Under a conveyor, a gearmotor's wheel drives a chain or belt upward, and fingers must be kept out from the front and both sides. The motor stands on a flat bed, with its shaft 80 mm up and its front face 28 mm behind the chain's plane. A belt's motor stands skewed by 4.6°, so its face is 25 mm behind that plane at the guard's right side and 33 mm at its left. The wheel's hub reaches 10 mm in front of that plane, and the chain spreads 29 mm to each side of the shaft. The conveyor's underside is 151 mm above the bed, and up to 10 mm more as the bed is drawn down to tighten chain or belt. Chain or belt comes through an opening in it, 96 mm wide, which starts 22 mm in front of the chain's plane. The bed has two 5.5 mm holes in the chain's plane, 30 mm to each side, reached from below. The guard must come off for chain work, forward and then down a 33 mm gap between the bed's edge and the plate in front of it. That plate has a window, 150 mm wide and 105 mm high, whose top is 22 mm below the conveyor. Build 120 a year.

Nothing loads the guard but a knock, so 2 mm S235 sheet is enough. It is laser cut and folded into a U with a floor flange, which needs no welding.

The front stands 14 mm before the chain's plane, so its inner face clears the hub by 2 mm. The guard is 104 mm wide, which leaves about 21 mm beside the chain. At 146 mm high it ends 5 mm below the conveyor, and 15 mm below once the bed is right down.

The sides are 31 mm deep. Alone they leave an 11 mm slot to the chain motor's face, and slots of 8 mm and 16 mm to the belt motor's, which are the guard's weak spot for thin fingers. The chain runs about 21 mm inside, where ISO 13857 asks for 100 mm behind an 11 mm slot.

So the guard alone does not keep fingers out, either at the sides or over the top. Deeper sides would not pass the 33 mm gap. Strips from the sides to the motor's face would miss it near the top, where its corners are rounded to a 30 mm radius. Two more pieces of the same sheet are therefore asked of the bed's designer: a back plate and a collar.

The back plate is 150 mm wide and 166 mm high. It stands on the bed 1 mm behind the guard's sides, clear of both motors, and stays there for chain work. It goes on before the wheel, and its 38 mm hole leaves 2.5 mm round the 33 mm hub, too little for a fingertip. Its top stands 15 mm up behind the conveyor's chain trough, and still 5 mm with the bed right down. Its two feet, beside the guard, are screwed from below through two more 5.5 mm holes in the bed, in the chain's plane and 66 mm to each side of the shaft. Under a belt these two holes lie 1.5 mm farther right, as the skewed hub does where it passes the plate.

The collar is a loose U, 109 mm wide, 33 mm deep and 30 mm high, which leaves it 0.5 mm on each side of the guard to slide. It goes round the guard's front and sides, back to the plate, and is pushed up to the conveyor after each tightening. With the bed right down it still laps the guard by 15 mm.

In front of the collar 6 mm of the conveyor's opening stays free, with the chain 7.5 mm behind, where ISO 13857 asks for 10 mm. So the collar's front stands 12 mm higher over a width of 90 mm, up into the opening.

Each side of the guard has an M5 nut for the collar, pressed in from inside, 8 mm below the upper edge. The collar's screws pass through upright slots, 17 x 5.5 mm, whose middle is 12 mm above its lower edge. It comes off before the guard, down and out through the window. The conveyor must not run until back plate and collar are both fitted.

The floor flange is 25 mm deep and carries two pressed-in M5 nuts. Screws come from below, so nobody has to reach inside. The side walls start 8 mm up, which keeps the corners free for folding.

CAD program (CadQuery, mm):

```python
"""Sprocket guard. Its face is y = 0."""

import cadquery as cq

CLINCH = {5: (6.4, 8.7, 2), 6: (8.7, 11, 4)}  # hole, body, height


def grid(xs, ys):
    return [(x, y) for x in xs for y in ys]


def both(value, about=0):
    return (about - value, about + value)


CHAIN_IN = 52
TROUGH_T = 2
SPROCKET_GUARD, SPROCKET_GUARD_IN, SPROCKET_GUARD_SCREWS = (104, 31, 146), 38, grid(both(30), (CHAIN_IN,))
COLLAR_NUT = (16, 138)  # behind the guard's face, and up; the collar closes the gap to the conveyor


def moved(points, x=0, y=0):
    return [(p[0] + x, p[1] + y) for p in points]


(width, depth, high), t = SPROCKET_GUARD, TROUGH_T

# the face and its two sides
channel = (
    cq.Workplane("XY", origin=(0, 0, 4 * t))
    .box(width, depth, high - 4 * t, centered=(True, False, False))
    .edges("|Z and <Y")
    .fillet(2 * t)
    .cut(
        cq.Workplane("XY", origin=(0, t, 4 * t))
        .box(width - 2 * t, depth, high - 4 * t, centered=(True, False, False))
        .edges("|Z and <Y")
        .fillet(t)
    )
)

# the bottom flange, bent back from the face
flange = (
    cq.Workplane("XY")
    .box(width - 6 * t, depth - 6, 5 * t, centered=(True, False, False))
    .edges("|X and <Y and <Z")
    .fillet(2 * t)
    .cut(
        cq.Workplane("XY", origin=(0, t, t))
        .box(width - 6 * t, depth - 6, 5 * t, centered=(True, False, False))
        .edges("|X and <Y and <Z")
        .fillet(t)
    )
)

screw_holes = (
    cq.Workplane("XY")
    .pushPoints(moved(SPROCKET_GUARD_SCREWS, 0, -SPROCKET_GUARD_IN))
    .circle(CLINCH[5][0] / 2)
    .extrude(t)
)
collar_holes = (
    cq.Workplane("YZ")
    .center(*COLLAR_NUT)
    .circle(CLINCH[5][0] / 2)
    .extrude(width / 2, both=True)
)

result = channel.union(flange).cut(screw_holes).cut(collar_holes)
```
